A micro servo needs a lid for its underside that also carries the circuit board. Take z = 0 as the servo's underside and x = y = 0 as the output axis.

- The case above ends at z = 4: outline 23.2 x 12.5 mm, centred at x = -5.4, walls 1.1 mm.
- The board, 20.6 x 8.8 x 0.8 mm, is centred at x = -5.4 with its underside at z = 3 and its corners cut off by 2.2 mm. Its parts hang below it. It must not shift sideways.
- A trimmer under the board, at x = 0.2, is set with a screwdriver from below after closing.
- Four screws enter from below at x = 4.35 and -15.15, y = ±4.4: 1.2 mm thread, heads 2 x 0.6 mm, seated at z = 0.8 and not to stand proud.
- Three wires, each 1.2 mm thick, leave side by side between case and lid at the +x end, through a notch in the case's rim that is centred on y = 0, 3.8 mm wide and 1 mm high.

It is used indoors, with no sealing. Make 40,000 a year, in a tool without slides.

The lid is a shallow ABS tray, 4 mm high with a 1.1 mm floor, injection moulded and parted at its rim.

Four corner posts do two jobs: they guide the screws, and their tops at z = 3 carry the board's corners. That leaves 1.9 mm under the board for its parts. Four lugs stand along the board's long edges with 0.1 mm play on each side. They rise 0.8 mm above the rim into the case, so the same lugs set the lid across its width; the screws set it lengthwise. Their tips taper to find their way in.

A 5.5 mm hole on the output axis gives the screwdriver access to the trimmer. The screw heads sit in recesses 0.8 mm deep, left open at the corners, so no thin wall remains outside them.

The rim stays plain at the wires; it is the flat face that they are squeezed against.

CAD program (CadQuery, mm):

```python
"""Bottom cover."""

import cadquery as cq

DRAFT = 0.6
CASE_LENGTH, CASE_WIDTH, CASE_CORNER, WALL = 23.2, 12.5, 0.8, 1.1
CASE_X = -5.4  # middle of the case, from the output axis
LOWER_SEAM = 4
TRIM_HOLE = 5.5
CASE_SCREW_HEAD = (2, 0.6)
CASE_SCREW_SEAT = 0.8
CASE_SCREW_INSET = 1.85
CASE_SCREW_HOLE = 1.35
FOOT_POST_D = 3.6
CASE_SCREWS = [(CASE_X + i * (CASE_LENGTH / 2 - CASE_SCREW_INSET), j * (CASE_WIDTH / 2 - CASE_SCREW_INSET)) for i in (1, -1) for j in (1, -1)]
LUG_LENGTH = 2
LUG_HEIGHT = 0.8
LUG_PLAY = 0.04
BOTTOM_LUGS_X = (1, -6.5)
BOARD_WIDTH = 8.8
BOARD_THICK = 0.8
BOARD_TOP = 3.8
BOARD_PLAY = 0.1


def case_outline(length, width, inset=0.0):
    return (
        cq.Sketch()
        .rect(length - 2 * inset, width - 2 * inset)
        .vertices()
        .fillet(CASE_CORNER - inset / 2)
        .reset()
    )


def screw_posts(d):
    """The four screw posts, each run into its corner of the walls."""
    reach = CASE_SCREW_INSET - WALL / 2
    post = (
        cq.Workplane("XY", origin=(*CASE_SCREWS[0], BOARD_TOP - BOARD_THICK))
        .moveTo(reach, reach)
        .lineTo(-d / 2, reach)
        .lineTo(-d / 2, 0)
        .tangentArcPoint((0, -d / 2), relative=False)
        .lineTo(reach, -d / 2)
        .close()
        .extrude(WALL - BOARD_TOP + BOARD_THICK, taper=-DRAFT)
    )
    pair = post.union(post.mirror("XZ"))
    return pair.union(pair.mirror("YZ", (CASE_X, 0, 0)))


lug_inner, lug_outer = BOARD_WIDTH / 2 + BOARD_PLAY, CASE_WIDTH / 2 - WALL - LUG_PLAY
seam = cq.Workplane("XY", origin=(CASE_X, 0, LOWER_SEAM))
cover = (
    seam.placeSketch(case_outline(CASE_LENGTH, CASE_WIDTH))
    .extrude(-LOWER_SEAM, taper=DRAFT)
    .faces("<Z")
    .edges()
    .fillet(0.4)
)
cavity = seam.placeSketch(case_outline(CASE_LENGTH, CASE_WIDTH, WALL)).extrude(WALL - LOWER_SEAM, combine=False, taper=DRAFT)
cover = cover.cut(cavity)

# The board lies on the four posts, between four lugs whose tips enter the middle case.
cover = cover.union(screw_posts(FOOT_POST_D))
in_wall = (CASE_WIDTH - WALL) / 2
lug = [(lug_inner - 0.05, WALL), (in_wall, WALL), (in_wall, LOWER_SEAM), (lug_outer, LOWER_SEAM), (lug_outer - 0.1, LOWER_SEAM + LUG_HEIGHT), (lug_inner + 0.05, LOWER_SEAM + LUG_HEIGHT)]
for x in BOTTOM_LUGS_X:
    side_lug = cq.Workplane("YZ", origin=(x, 0, 0)).polyline(lug).close().extrude(LUG_LENGTH / 2, both=True)
    cover = cover.union(side_lug).union(side_lug.mirror("XZ"))

# The screw heads sit in recesses that are open at the corners.
recess = CASE_SCREW_HEAD[0] / 2 + 0.15
recesses = (
    cq.Workplane("XY")
    .pushPoints([(x + (recess if x > CASE_X else -recess), y + (recess if y > 0 else -recess)) for x, y in CASE_SCREWS])
    .rect(4 * recess, 4 * recess)
    .extrude(CASE_SCREW_SEAT)
    .edges("|Z")
    .fillet(recess)
)
cover = cover.cut(recesses)

base = cq.Workplane("XY")
cover = cover.copyWorkplane(base).pushPoints(CASE_SCREWS).circle(CASE_SCREW_HOLE / 2).cutThruAll()
cover = cover.copyWorkplane(base).circle(TRIM_HOLE / 2).cutThruAll()

result = cover
```
